This part covers the cargo bay of a radio-driven robot and carries its driving camera. Measure from the roof's front lower edge, which is 833 mm above the ground.
- The rear lower edge is 650.5 mm behind and 11 mm higher.
- The bay is 674 mm wide over its side walls. Flat gables rise from the walls; they will be cut to suit the roof and welded to it.
- The camera has a round base of 94 mm and needs a face that looks forward and up, with its centre at least 70 mm above the datum. Three M4 screws on a 64 mm circle hold it from below, and a 5 mm lead enters at its centre.
- Nothing may rise more than 260 mm above the datum.
- Rain must run off; one person lifts the roof with the wall.
- Yearly need: 40.

One fold answers most of this list. I put a ridge about 161 mm above and 160 mm behind the front edge. Ahead of it lies a face at 45°, 227 mm long, which takes the camera; behind it the sheet falls at 17° and sheds rain toward the rear.

The camera's centre is 148 mm up the front face, about 105 mm above the datum. Its base then ends 32 mm short of the ridge, on flat sheet. A 16 mm hole passes the lead, with three 4.5 mm holes round it for the screws.

Since somebody lifts it by hand, I keep the sheet to 1.52 mm, about 6 kg. The ridge stiffens it across the 674 mm width, and the gables support both sides. S235 is cut by laser, folded once at 2 mm inside radius, welded to the gables and painted.

The part in CadQuery (millimetres):

```python
"""Roof. The origin lies on the ground at the middle of the bay's width, 690.5 mm behind the front lower edge and 833.1 mm below it; the front points to -y, and z is up."""

import cadquery as cq
from math import atan2, cos, pi, sin

SKIN = 1.52
TUBE = 19.05
CLEAR = {3: 3.4, 4: 4.5, 6: 6.6, 8: 9, 10: 11}
DECK_Z = 468
HOUSE_X, HOUSE_FRONT, HOUSE_REAR, POST_H = 337, -690.5, -40, 327
EAVE_Z = DECK_Z + POST_H + TUBE
RIDGE = (-530, 994)
ROOF_REAR_Z = 844
ROOF_LINE = [(HOUSE_FRONT, EAVE_Z + TUBE), RIDGE, (HOUSE_REAR, ROOF_REAR_Z)]
BROW = atan2(RIDGE[1] - ROOF_LINE[0][1], RIDGE[0] - HOUSE_FRONT)
REAR = atan2(ROOF_REAR_Z - RIDGE[1], HOUSE_REAR - RIDGE[0])
BEND_R = 2  # inside radius
DOME_UP = 148
DOME_PCD = 64
LEFT = (1, 0, 0)


def polar(radius, angle, centre=(0, 0)):
    return centre[0] + radius * cos(angle), centre[1] + radius * sin(angle)


DOME = cq.Plane(
    origin=(0, *polar(SKIN, BROW + pi / 2, polar(DOME_UP, BROW, ROOF_LINE[0]))),
    xDir=LEFT,
    normal=(0, -sin(BROW), cos(BROW)),
)

# the upper side of the bent sheet, from rear to front
upper = [
    polar(SKIN, REAR + pi / 2, ROOF_LINE[2]),
    polar(SKIN / cos((BROW - REAR) / 2), (BROW + REAR) / 2 + pi / 2, RIDGE),
    polar(SKIN, BROW + pi / 2, ROOF_LINE[0]),
]

roof = (
    cq.Workplane("YZ", origin=(-HOUSE_X, 0, 0))
    .polyline(ROOF_LINE + upper)
    .close()
    .extrude(2 * HOUSE_X)
    .edges(">Z")
    .fillet(BEND_R + SKIN)
    .edges(cq.selectors.NearestToPointSelector((0, *RIDGE)))
    .fillet(BEND_R)
)

dome_holes = (
    cq.Workplane(DOME)
    .circle(8)
    .polarArray(DOME_PCD / 2, 90, 360, 3)
    .circle(CLEAR[4] / 2)
    .extrude(-SKIN)
)

result = roof.cut(dome_holes)
```
